This piece turns with the elbow servo of a home exoskeleton and guides the bar that sets forearm length. Dimensions are from the elbow axis and the face of the servo's horn, x toward the hand.

The horn is 28 mm across, with four M3 threads on a 20 mm circle and a screw head in its centre. The aluminium bar is 12 mm high and 6 thick, its middle 10 mm above the horn's face. Pushed in, it starts at x = -15.5; it draws out 40 mm. M3 threads enter its rear edge every 10 mm, from x = -11 to 39. A 3 mm screw tip stands 2 mm out of its horn side at x = -6. The next piece starts at x = 44.2. A 3 mm foam pad is stuck over the hub and the arm, on the side away from the horn.

Two fixed 4 mm pins, 27 mm off the axis and reaching 6.4 mm above the horn's face, must limit the swing to 95°. With the arm straight, they stand at 175.5° and 299.5° from the x axis, turning toward the front. A 6 x 6 x 5 mm rubber block cushions the first. The servo stalls at 5.9 N m.

Stalled against a pin, the servo pushes with 5.9 / 0.027 = 219 N, so the stop lug has to be one with the hub. It is 11.4 mm wide and 7 thick, with a round seat for the pin in each flank and a pocket for the rubber block.

I print the piece solid in PETG with the horn's seat on the bed. The torque then runs along the layers, and the tunnel's roof is bridged the short way.

The hub is 38 mm across and 15.6 thick, with counterbored holes for the four horn screws. The arm is 19 mm high and ends at 44 mm. Its tunnel is 12.3 x 6.5 mm, and at full length it still holds 19.5 mm of bar. Two holes at x = 29 and 39 let M3 screws draw the bar down on the tunnel's 3.5 mm floor, so the play in height vanishes in use. A blind groove, 43 mm long, catches the screw tip after 40 mm of travel.

The part in CadQuery (millimetres):

```python
"""Forearm link."""

import math
import cadquery as cq

CRANK = 5  # from the straight arm's x axis, toward the front, to the line that LUG_FROM is taken from
SLIDE_TRAVEL, SLIDE_STEP = 40, 10
EDGE = 0.6  # broken edges and lead-ins
PUSH_PLAY, SLIDE_PLAY = 0.2, 0.3  # a side, between printed pieces
M3_CLOSE = 3.2
M3_CLEAR = 3.4
M3_HEAD_ROOM = 6.2
HORN_T = 3
HORN_CIRCLE = 20
LUG_FROM, LUG_R, LUG_W, LUG_T, LUG_FILLET = 185, 30.8, 11.4, 7, 2  # LUG_FROM: its angle from the line that CRANK sets, so 190 from the x axis
STOP_R = 27
STOP_D = 4
STOP_GAP = 14.5  # degrees between the lug's middle and a pin that lies in its seat
SHOULDER_T = 2  # the lug's hard seat toward extension; the buffer lies above it
BUFFER_L = 6
BUFFER_W = 6
BUFFER_SQUEEZE = 2
HUB_D, ARM_H, ARM_T, ARM_TO = 38, 19, 15.6, 44
TUNNEL_FROM, HUB_SCREW_Y = 12, 5
HUB_RIM, HUB_CORE = 2.4, 24  # beside the core, the hub is hollow under its pad
BAR_FROM = -15.5
BAR_W = 12
BAR_T = 6
BAR_Y = 10
TRAVEL_X = -6
TRAVEL_DEPTH = 2.3
CLAMP_X = 39
INDEX_HOLES = [CLAMP_X - SLIDE_STEP * k for k in range(SLIDE_TRAVEL // SLIDE_STEP + 2)]


def polar(radius, angle):
    return radius * math.cos(math.radians(angle)), radius * math.sin(math.radians(angle))


def span(x, y, z):
    """A box between two values on each axis."""
    return cq.Workplane("XY").box(x[1] - x[0], y[1] - y[0], z[1] - z[0], centered=False).translate((x[0], y[0], z[0]))


def across(y):
    """The plane at y, with the link's x and z as its axes; it faces away from the wearer."""
    return cq.Workplane("XZ", origin=(0, y, 0))


BAR_ROOM_Y = BAR_Y - BAR_T / 2 - PUSH_PLAY, BAR_Y + BAR_T / 2 + SLIDE_PLAY
BAR_ROOM_Z = -BAR_W / 2, BAR_W / 2 + SLIDE_PLAY  # the bar is drawn down on to its floor

arm = (
    across(0)
    .circle(HUB_D / 2)
    .extrude(-ARM_T)
    .union(span((0, ARM_TO), (0, ARM_T), (-ARM_H / 2, ARM_H / 2)))
    .edges("|Y")
    .edges("<X")
    .fillet(5)
    .faces("<Y or >Y")
    .edges("not >X")
    .chamfer(EDGE)
)

# The lug, with a round seat for the stops in each flank and the buffer's pocket
# It is drawn along x, with z toward flexion, and then turned to its angle
tip_x = math.sqrt(LUG_R**2 - (LUG_W / 2) ** 2)
lug = (
    across(0)
    .moveTo(0, -LUG_W / 2)
    .lineTo(tip_x, -LUG_W / 2)
    .threePointArc((LUG_R, 0), (tip_x, LUG_W / 2))
    .lineTo(0, LUG_W / 2)
    .close()
    .extrude(-LUG_T)
    .union(across(0).circle(HUB_D / 2 - EDGE).extrude(-LUG_T))
    .edges("|Y")
    .filter(lambda e: 0 < e.Center().x < HUB_D / 2)
    .fillet(LUG_FILLET)
)
seats = (
    across(0)
    .pushPoints([polar(STOP_R, side * (STOP_GAP + math.degrees(PUSH_PLAY / STOP_R))) for side in (-1, 1)])
    .circle(STOP_D / 2 + PUSH_PLAY)
    .extrude(-LUG_T)
)
stop_x, stop_z = polar(STOP_R, -STOP_GAP)  # the stop in the lug's seat toward extension
buffer = span(
    (-BUFFER_W / 2 - PUSH_PLAY, BUFFER_W),
    (0, LUG_T),
    (-BUFFER_L, BUFFER_L),
).translate((stop_x, SHOULDER_T, stop_z + STOP_D / 2 - BUFFER_SQUEEZE))
lug = lug.cut(seats).cut(buffer)
arm = arm.union(lug.rotate((0, 0, 0), (0, 1, 0), -LUG_FROM - CRANK))

# Tunnel for the bar, with the groove that ends its travel and the holes of the clamp screws underneath
arm = (
    arm.cut(span((BAR_FROM - SLIDE_PLAY, ARM_TO), BAR_ROOM_Y, BAR_ROOM_Z))
    .faces(">X")
    .edges(
        cq.selectors.BoxSelector(
            (ARM_TO - 0.1, BAR_ROOM_Y[0] - 0.1, BAR_ROOM_Z[0] - 0.1),
            (ARM_TO + 0.1, BAR_ROOM_Y[1] + 0.1, BAR_ROOM_Z[1] + 0.1),
        )
    )
    .chamfer(EDGE)  # lead-in
)
arm = arm.cut(span((BAR_FROM - SLIDE_PLAY, TUNNEL_FROM), (BAR_Y, ARM_T), BAR_ROOM_Z))  # open under the pad, over the screws
arm = arm.cut(
    across(BAR_Y - BAR_T / 2)
    .center(TRAVEL_X + SLIDE_TRAVEL / 2, 0)
    .slot2D(SLIDE_TRAVEL + 3, M3_CLEAR + PUSH_PLAY)  # its ends meet the M3 screw
    .extrude(TRAVEL_DEPTH)
)
arm = arm.cut(
    cq.Workplane("XY", origin=(0, 0, -ARM_H / 2))
    .pushPoints([(x, BAR_Y) for x in INDEX_HOLES[:2]])
    .circle(M3_CLEAR / 2)
    .extrude(ARM_H / 2)
)

hollows = (
    across(ARM_T)
    .circle(HUB_D / 2 - HUB_RIM)
    .extrude(ARM_T - HUB_RIM)
    .cut(across(ARM_T).rect(HUB_D, HUB_CORE).extrude(ARM_T - HUB_RIM))
    .edges("|Y")
    .fillet(EDGE)
)
arm = arm.cut(hollows)

# Four M3 on the horn's 20 mm circle, and a pocket that centres on the head of its screw
arm = arm.cut(across(0).circle(3).extrude(-HORN_T))
arm = (
    arm.copyWorkplane(cq.Workplane("ZX", origin=(0, ARM_T, 0)))
    .polarArray(HORN_CIRCLE / 2, 45, 360, 4)
    .cboreHole(M3_CLOSE, M3_HEAD_ROOM, ARM_T - HUB_SCREW_Y)
)

result = arm
```
